In a double-acting hydraulic cylinder at 689 bar, the rod carries 491 kN of push and 251 kN of pull from the piston to the load, over a 158.8 mm stroke in rain and grit; at full stroke 20 kN also pushes sideways, 221 mm above its bearing's middle. Measured up from the piston's inner shoulder, the piston offers a 66.7 mm bore to 14 mm and, below the shoulder, a 1-11/16-12 UN thread 30.5 mm long; that joint must not leak. Standard 2-5/8 in rod seals and a bronze bearing of 66.75 mm bore surround the rod further up, in a gland whose top is at 237.8 mm with the rod down. The outer end takes either a clevis with a 1-11/16-8 UN thread, 30.2 mm deep, or a flat load cap held by a 3/8-16 UNC screw on the axis. We build 1,500 cylinders a year.

I turn the rod from quenched and tempered 42CrMo4, grind it to 66.6 mm and add 25 µm of hard chrome against grit and rust. That makes 66.65 mm and leaves 0.1 mm of play in the bearing.

The spigot in the piston is ground to 66.68 mm and stays unplated. With only 0.02 mm of diametral gap, a polyurethane O-ring in its groove needs no backup ring. Push goes through the shoulder, and pull through a stud whose 40 mm neck sees 200 MPa. The neck has a full 2 mm radius, since it is the narrowest section in tension.

The side load bends the rod at the bearing by 20,000 × 221 / 29,070 = 152 MPa, on top of 141 MPa of push. The cap's screw hole is tapped in the clevis socket's floor. The rod is 240.3 mm long above its shoulder, so it stands 2.5 mm clear of the gland and the cap never lands on the nut. Two 6.2 mm holes in the end face hold the rod while the piston is tightened.

The model, in CadQuery:

```python
"""Rod."""

from math import radians, sqrt, tan
import cadquery as cq

INCH = 25.4
STROKE = 158.8
ROD_NOMINAL = 66.7
ROD_D = 66.6
EDGE = 0.5
LEAD_L, LEAD_D = 2, 1.5  # 20 degree lead-in for a seal or thread: length and change of diameter
SOCKET_THREAD = (42.86, INCH / 8)  # 1-11/16-8 UN, for a pulling clevis
STUD_THREAD = (42.86, INCH / 12)  # 1-11/16-12 UN
SCREW_THREAD = (9.53, INCH / 16)  # 3/8-16 UNC
CORD_DEPTH = 2.8
ROD_RING_GROOVE_W = 4.8
GLAND_L = 65
PISTON_H = 44.5
SPIGOT_DEPTH = 14
BODY_H = 313.5
UNDERCUT_R = 2
RELIEF_W = 5
RELIEF_OVER = 0.5
FLOOR_Z = BODY_H - GLAND_L - STROKE - PISTON_H
ROD_Z = FLOOR_Z + PISTON_H - SPIGOT_DEPTH
ROD_PROUD, ROD_LEAD_L, ROD_LEAD_D = 2.5, 2.5, 1.8
ROD_L = BODY_H + ROD_PROUD - ROD_Z
SPIGOT_D = ROD_NOMINAL - 0.02  # ground and left unplated: too close a fit for the O-ring to extrude into
STUD_L, STUD_NECK_D, STUD_EDGE, ROD_RING_AT = 30, 40, 1.5, 4
SOCKET_L = 30.2
SOCKET_DEPTH = SOCKET_L + RELIEF_W
ROD_PIN_R, ROD_PIN_D, ROD_PIN_DEPTH = 27, 6.2, 8  # under the load cap, to hold the rod by two 6 mm pins
SCREW_TAP, SCREW_DRILL, SCREW_DEPTH = 24, 8, 28


def turned(*corners):
    """Solid turned about Z, from (diameter, z) corners."""
    return cq.Workplane("XZ").polyline([(d / 2, z) for d, z in corners]).close().revolve(360, (0, 0, 0), (0, 1, 0))


def band(d0, d1, z, width):
    """Ring or groove that starts at z."""
    return turned((d0, z), (d1, z), (d1, z + width), (d0, z + width))


def tapped(thread, length, drill, depth):
    """Blind tapped hole that runs down from z = 0."""
    return turned((0, 0), (thread[0], 0), (thread[0], -length), (drill, -length), (drill, -depth), (0, -depth - drill / 2 * tan(radians(20))))


stud, socket, floor = STUD_THREAD[0], SOCKET_THREAD[0], ROD_L - SOCKET_DEPTH
undercut_x = STUD_NECK_D / 2 + UNDERCUT_R  # centre of the undercut's arc
undercut_z = -UNDERCUT_R - sqrt(UNDERCUT_R**2 - (undercut_x - stud / 2) ** 2)  # where the arc leaves the stud

rod = (
    cq.Workplane("XZ")
    .moveTo(0, -STUD_L)
    .lineTo(stud / 2 - STUD_EDGE, -STUD_L)
    .lineTo(stud / 2, -STUD_L + STUD_EDGE)
    .lineTo(stud / 2, undercut_z)
    .threePointArc((STUD_NECK_D / 2, -UNDERCUT_R), (undercut_x, 0))
    .lineTo((SPIGOT_D - LEAD_D) / 2, 0)
    .lineTo(SPIGOT_D / 2, LEAD_L)
    .lineTo(SPIGOT_D / 2, SPIGOT_DEPTH)
    .lineTo(ROD_D / 2, SPIGOT_DEPTH)
    .lineTo(ROD_D / 2, ROD_L - ROD_LEAD_L)
    .lineTo((ROD_D - ROD_LEAD_D) / 2, ROD_L)
    .lineTo(socket / 2 + EDGE, ROD_L)
    .lineTo(socket / 2, ROD_L - EDGE)
    .lineTo(socket / 2, floor)
    .lineTo(0, floor)
    .close()
    .revolve(360, (0, 0, 0), (0, 1, 0))
    .cut(band(ROD_NOMINAL - 2 * CORD_DEPTH, ROD_NOMINAL, ROD_RING_AT, ROD_RING_GROOVE_W))
    .cut(band(0, socket + RELIEF_OVER, floor, RELIEF_W))
    .cut(tapped(SCREW_THREAD, SCREW_TAP, SCREW_DRILL, SCREW_DEPTH).translate((0, 0, floor)))
)
rod = (
    rod.faces(">Z")
    .workplane(origin=(0, 0, ROD_L))
    .polarArray(ROD_PIN_R, 0, 360, 2)
    .hole(ROD_PIN_D, ROD_PIN_DEPTH)
)

result = rod
```
